Design the lower half of the gearbox for a robot's right side brush. It also guides the brush shaft.

Datum: brush axis, on top of the chassis floor, seen from above.
- Shafts: motor at (-23, 0), pins of 2 x 12 mm at (-20.2, 11.7) and (-8.2, 11.3).
- Gears: on the first pin from z 4.9 to 10.6, on the second from 2.6 to 8.3, tip radius 9.3. Brush gear: tip radius 11.3, underside at z 3, shoulder at z 1.9.
- Brush shaft: 7 mm, down through an 11.6 mm hole in the chassis. The hole ends at z -4.9, in a 25 mm well whose rim is at z -5.5. The brush hub turns from z -6.2 down.
- Chassis posts: tops at z 9.9, at (12, -12), (-35, -16) and (-14, 27), for 2.6 mm screws.
- The lid lies on at z 11.9.

The brush turns at 150 rpm with 0.035 N m, 0.1 when it jams. Hair and grit come from below. 60,000 a year.

The brush hangs below the box and is pushed sideways as it sweeps, so its shaft needs a long guide more than the gears need a strong box. A neck, 11.2 mm outside, reaches down through the chassis to z -5.5. With the floor it gives 7.3 mm of plain bearing, bored 7.2 mm for the 7 mm shaft. It ends 0.7 mm above the hub, which leaves hair a narrow way in.

I mould the box in PA6. It is tough, and it wears slowly as a bearing at 150 rpm, so no bush is needed.

The wall is 1.6 mm thick and follows the gears as a belt, with 0.6 mm round the tips of the brush gear and 0.7 mm round the others. Two bosses of 4.4 mm hold the pins by a press fit and rise to just under each gear, so they also set its height. Three ears, 2 mm thick at the rim, lie on the chassis posts. At each ear, one screw through the lid closes the box and fastens it.

The part in CadQuery (millimetres):

```python
"""Right brush box. Here z counts from the floor that the robot runs on, 19.5 mm below the brief's datum."""

from math import acos, atan2, cos, degrees, dist, radians, sin
import cadquery as cq

DRAFT = 1.0
LOW_DRAFT = 0.6
CLEAR_26 = 2.9
FINE = 0.5
PINION = 12
WHEEL = 36
BRUSH_TEETH = 44
GEAR_PIN_D = 2
GEAR_GAP = 0.3
WHEEL_W = 2
PINION_W = 3.7
FINE_CENTRES = FINE * (PINION + WHEEL) / 2
PRESS = 0.03
DOME_Z = 14
BRUSH_MOTOR_X = 23
BRUSH_PIN_ANGLE = 54
BOX_Z, BOX_WALL, BOX_TOP, BOX_EAR_T = 19.7, 1.6, 31.4, 2
BOX_EARS = [(-12, -12), (35, -16), (14, 27)]
BRUSH_GEAR_ZS = [30.1 - k * (WHEEL_W + GEAR_GAP) for k in range(3)]  # top faces of the three wheels


def polar(r, angle, origin=(0, 0)):
    return origin[0] + r * cos(radians(angle)), origin[1] + r * sin(radians(angle))


def level(z):
    return cq.Workplane("XY", origin=(0, 0, z))


def hull(z, *circles):
    """The belt round circles (x, y, r), given anticlockwise."""
    pairs = list(zip(circles, circles[1:] + circles[:1]))
    out = [degrees(atan2(b[1] - a[1], b[0] - a[0]) - acos((a[2] - b[2]) / dist(a[:2], b[:2]))) for a, b in pairs]
    belt = level(z).moveTo(*polar(circles[0][2], out[-1], circles[0]))
    for k, (a, b) in enumerate(pairs):
        middle = out[k - 1] + (out[k] - out[k - 1]) % 360 / 2
        belt = belt.threePointArc(polar(a[2], middle, a), polar(a[2], out[k], a)).lineTo(*polar(b[2], out[k], b))
    return belt.close()


def brush_shafts():
    """Motor, two pins and brush post of a brush gearbox."""
    motor, second = (BRUSH_MOTOR_X, 0), polar(FINE * (PINION + BRUSH_TEETH) / 2, BRUSH_PIN_ANGLE)
    toward = atan2(second[1], second[0] - motor[0]) - acos(dist(motor, second) / 2 / FINE_CENTRES)
    return [motor, polar(FINE_CENTRES, degrees(toward), motor), second, (0, 0)]


BRUSH_SHAFTS = brush_shafts()


def box_plan(z, grow=0):
    motor, first, second, post = BRUSH_SHAFTS
    return hull(z, (*post, 13.6 + grow), (*motor, 13 + grow), (*first, 11.7 + grow), (*second, 11.7 + grow))


BRUSH_PIN_Z = BOX_Z + 0.7


def make_left_brush_box():
    floor = BOX_Z + BOX_WALL
    box = box_plan(BOX_TOP).extrude(BOX_Z - BOX_TOP, taper=LOW_DRAFT)
    for at in BOX_EARS:
        inner = (at[0] + (12 - at[0]) * 0.4, at[1] + (5 - at[1]) * 0.4, 5)
        box = box.union(hull(BOX_TOP, (*at, 3.4), inner).extrude(-BOX_EAR_T))
    box = (
        box.cut(box_plan(BOX_TOP, -BOX_WALL).extrude(floor - BOX_TOP, taper=LOW_DRAFT))
        .union(level(BOX_Z).circle(11.2 / 2).extrude(DOME_Z - BOX_Z, taper=DRAFT))
        .cut(level(DOME_Z).circle(7.2 / 2).extrude(floor - DOME_Z, taper=-LOW_DRAFT))
        .cut(level(BOX_Z).pushPoints(BOX_EARS).circle(CLEAR_26 / 2).extrude(BOX_TOP - BOX_Z))
    )
    for at, top in zip(BRUSH_SHAFTS[1:3], BRUSH_GEAR_ZS):
        boss_top = top - WHEEL_W - PINION_W - 0.15
        box = box.union(level(boss_top).pushPoints([at]).circle(4.4 / 2).extrude(floor - boss_top, taper=-DRAFT))
        box = box.cut(
            level(BRUSH_PIN_Z).pushPoints([at]).circle((GEAR_PIN_D - PRESS) / 2).extrude(top - BRUSH_PIN_Z)
        )
    return box


def make_right_brush_box():
    return make_left_brush_box().mirror("YZ")


result = make_right_brush_box()
```
